A plug-in relay has eight blades that each carry a fixed contact at one end and plug into a socket at the other. With 100,000 relays a year, that makes 800,000 blades.

Lengths count from the inner face of the relay's plastic floor.

- Socket: takes a blade 2.6 x 0.5, with its tip 8.8 outside the datum.
- Floor: 1.8 thick, with a 2.7 x 0.5 slot. The blade enters from inside. Outside the slot is a pocket 3.6 x 1.8 and 1.2 deep.
- Contact: a silver rivet with a 1.2 shank and a 2.6 head, centred 3.5 inside the datum.
- Side walls inside: 3.55 apart at the floor.
- Current 5 A; contact force 0.13 N, square to the blade's face.
- Unplugging pulls each blade outwards with 4.3 N; plugging in pushes it inwards.

Socket and slot both ask for 0.5 thickness, so the blade is a flat stamping from 0.5 brass strip, silver plated. Brass conducts well and is soft enough to stake.

A 3.1 wide shoulder rests on the floor inside and takes the unplugging pull: 4.3 N on (3.1 - 2.7) x 0.5 = 0.2 mm² is 21.5 MPa. After insertion, the root's edges are spread to 3.2 in the pocket, which holds the blade when it is plugged in.

The root is 2.7 wide and fills the slot; the blade then narrows to the socket's 2.6. Inside, the head is 3.0 wide, so it backs the whole contact and clears the side walls. It ends 1.6 past the rivet's centre.

A 3.1 x 1.2 eye near the tip leaves 1.4 x 0.5 = 0.7 mm² of brass, which carries 5 A at 7 A/mm². The tip's corners are rounded at 1.2 to find the socket.

CAD program (FreeCAD, mm):

```python
"""Contact blade."""

import math

import FreeCAD as App
import Part
from FreeCAD import Vector

BLADE_W = 2.6
BLADE_T = 0.5
FLOOR = 1.6
CELL_X = -0.2
TIP, EYE_L, EYE_W = -7.2 - FLOOR, 3.1, 1.2
EYE_X = TIP + 2.4
RIVET_X = 3.5
RIVET_D = 1.2
ROOT_W = 2.7
BLADE_END = RIVET_X + 1.6


def mirrored(half):
    return [(x, -y, r) for x, y, r in half] + half[::-1]


def outline(half):
    """A stamping's symmetric face."""
    corners = mirrored(half)
    points = [Vector(x, y, 0) for x, y, _ in corners]
    starts, ends, arcs = [], [], []
    for i, (_, _, r) in enumerate(corners):
        p = points[i]
        if not r:
            starts.append(p)
            ends.append(p)
            arcs.append(None)
            continue
        a = (points[i - 1] - p).normalize()
        b = (points[(i + 1) % len(points)] - p).normalize()
        angle = a.getAngle(b) / 2
        start = p + a * (r / math.tan(angle))
        end = p + b * (r / math.tan(angle))
        middle = p + (a + b).normalize() * (r / math.sin(angle) - r)
        starts.append(start)
        ends.append(end)
        arcs.append(Part.Arc(start, middle, end).toShape())
    edges = []
    for i, arc in enumerate(arcs):
        edges.append(Part.LineSegment(ends[i - 1], starts[i]).toShape())
        if arc:
            edges.append(arc)
    return Part.Face(Part.Wire(edges))


def blade_outline(head):
    root = CELL_X - FLOOR
    return [(TIP, BLADE_W / 2, 1.2), (root - 0.7, BLADE_W / 2, 0), (root, ROOT_W / 2, 0), (0, ROOT_W / 2, 0),
            (0, 1.55, 0), (1, 1.55, 0.3), (2, head / 2, 0.3), (BLADE_END, head / 2, 0.8)]


CONTACT_BLADE = blade_outline(3)

root = CELL_X - FLOOR
thickness = Vector(0, 0, BLADE_T)
piece = outline(CONTACT_BLADE).extrude(thickness)

# ears spread over the floor of the pocket
wide = 3.2 / 2
narrow = wide - 0.5 / math.tan(math.radians(55))
ears = Part.Face(Part.makePolygon([
    Vector(root, -wide, 0),
    Vector(root, wide, 0),
    Vector(root - 0.5, narrow, 0),
    Vector(root - 0.5, -narrow, 0),
    Vector(root, -wide, 0),
])).extrude(thickness)
piece = piece.fuse(ears).removeSplitter()

x1, x2 = EYE_X - (EYE_L - EYE_W) / 2, EYE_X + (EYE_L - EYE_W) / 2
y = EYE_W / 2
eye = Part.Face(Part.Wire([
    Part.LineSegment(Vector(x1, -y, 0), Vector(x2, -y, 0)).toShape(),
    Part.Arc(Vector(x2, -y, 0), Vector(x2 + y, 0, 0), Vector(x2, y, 0)).toShape(),
    Part.LineSegment(Vector(x2, y, 0), Vector(x1, y, 0)).toShape(),
    Part.Arc(Vector(x1, y, 0), Vector(x1 - y, 0, 0), Vector(x1, -y, 0)).toShape(),
])).extrude(thickness)
hole = Part.makeCylinder(RIVET_D / 2, BLADE_T, Vector(RIVET_X, 0, 0))
piece = piece.cut(eye).cut(hole)

result = piece.translated(Vector(0, 0, -BLADE_T / 2))
Part.show(result)
```
